The back of the reactor cabinet needs a fixed panel below its two rear doors. It keeps hands away from the slides and the elevator inside, and it's never taken off.

Heights are from the hall floor, depths inward from the cabinet's outer face.

- **Corner posts:** mild steel, 1,980 mm apart between their inner faces. They carry the panel, and their outer faces lie at depth 0, flush with it.
- **Sill rail:** its underside is at 130 mm, its outer face at depth 20 mm. There's no rail at the panel's upper edge.
- **Doors above:** their lower edges are at 968 mm. Leave a seam so that they swing free.

The panel carries nothing but itself. The hall is air-conditioned. We need 60 a year.

A fixed guard that carries only its own weight can be thin sheet. I take 1.5 mm DC01, laser cut and folded, which needs no tool of its own at 60 a year. It welds to the mild steel posts and is powder coated with them.

The face is 1,980 × 829 mm. It fills the width between the posts and stands from 133 to 962 mm above the floor, which leaves a 6 mm seam under the doors.

The two upright edges are folded, since they're the ones welded to the posts. Their flanges are 20 mm deep, lie against the posts' inner faces and end level with the face of the sill rail. The lower edge stays plain, since the sill rail stops it if someone leans on it. The upper edge has nothing behind it, and left plain it would be too limp for a guard. In bending the whole sheet has only 829 × 1.5³ / 12 = 233 mm⁴, and a push of 100 N at mid-width would move it 100 × 1,980³ / (48 × 210,000 × 233) = 330 mm if the pull between the posts didn't hold it back. So the upper edge has a third fold, 40 mm deep inward and 1,970 mm long, which clears the two upright bends. With the top 60 mm of the face that fold has about 21,000 mm⁴, and the same push moves it less than 4 mm. The upright flanges end 3 mm below the top, where the third bend begins, so the two upper corners stay open and need no closing. The face weighs 1,980 × 829 × 1.5 mm × 7.85 g/cm³ = 19.3 kg and the three folds 1.2 kg, so the panel weighs about 20.5 kg.

The model, in CadQuery:

```python
"""Reactor rear panel.

The origin is the middle of the outer face, 547.5 mm above the hall floor: x runs across, y up, z out of the cabinet.
"""

import cadquery as cq

SKIRT = 130  # floor to the underside of every cabinet
HEAVY_POST_W = 80
SKIN = 20  # face of the doors to face of the rails
SHEET = 1.5
ROW_GAP = 3
BEND = 2 * SHEET  # outside radius of the folds
TOP_FOLD = 40  # depth of the fold that stiffens the upper edge
TOP_FOLD_GAP = 5  # from each of its ends to the post, clear of the upright bends
BAY_LENGTH = 2455
WAIST_SEAM = 965
REACTOR_X0 = BAY_LENGTH
REACTOR_X1 = 4595
REACTOR_LENGTH = REACTOR_X1 - REACTOR_X0
REACTOR_OPENING = REACTOR_LENGTH - 2 * HEAVY_POST_W


def channel(w, h, depth=SKIN):
    """A fixed panel: like a tray, but folded only at the two upright edges that are welded to the frame."""
    base = cq.Workplane("XY", origin=(0, 0, -depth))
    inside = (
        base.box(w - 2 * SHEET, h, depth - SHEET, centered=(True, True, False))
        .edges("|Y and >Z")
        .fillet(SHEET)
    )
    return (
        base.box(w, h, depth, centered=(True, True, False))
        .edges("|Y and >Z")
        .fillet(2 * SHEET)
        .cut(inside)
    )


def top_fold(length, top):
    """The fold along the upper edge, with the strip of the face that it grows from."""
    strip = 2 * BEND
    base = cq.Workplane("XY", origin=(0, top - strip, -TOP_FOLD))
    inside = (
        base.box(length, strip - SHEET, TOP_FOLD - SHEET, centered=(True, False, False))
        .edges("|X and >Y and >Z")
        .fillet(SHEET)
    )
    return (
        base.box(length, strip, TOP_FOLD, centered=(True, False, False))
        .edges("|X and >Y and >Z")
        .fillet(BEND)
        .cut(inside)
    )


height = WAIST_SEAM - SKIRT - 2 * ROW_GAP
sides = channel(REACTOR_OPENING, height - BEND).translate((0, -BEND / 2, 0))  # they end where the upper bend begins
result = sides.union(top_fold(REACTOR_OPENING - 2 * TOP_FOLD_GAP, height / 2))
```
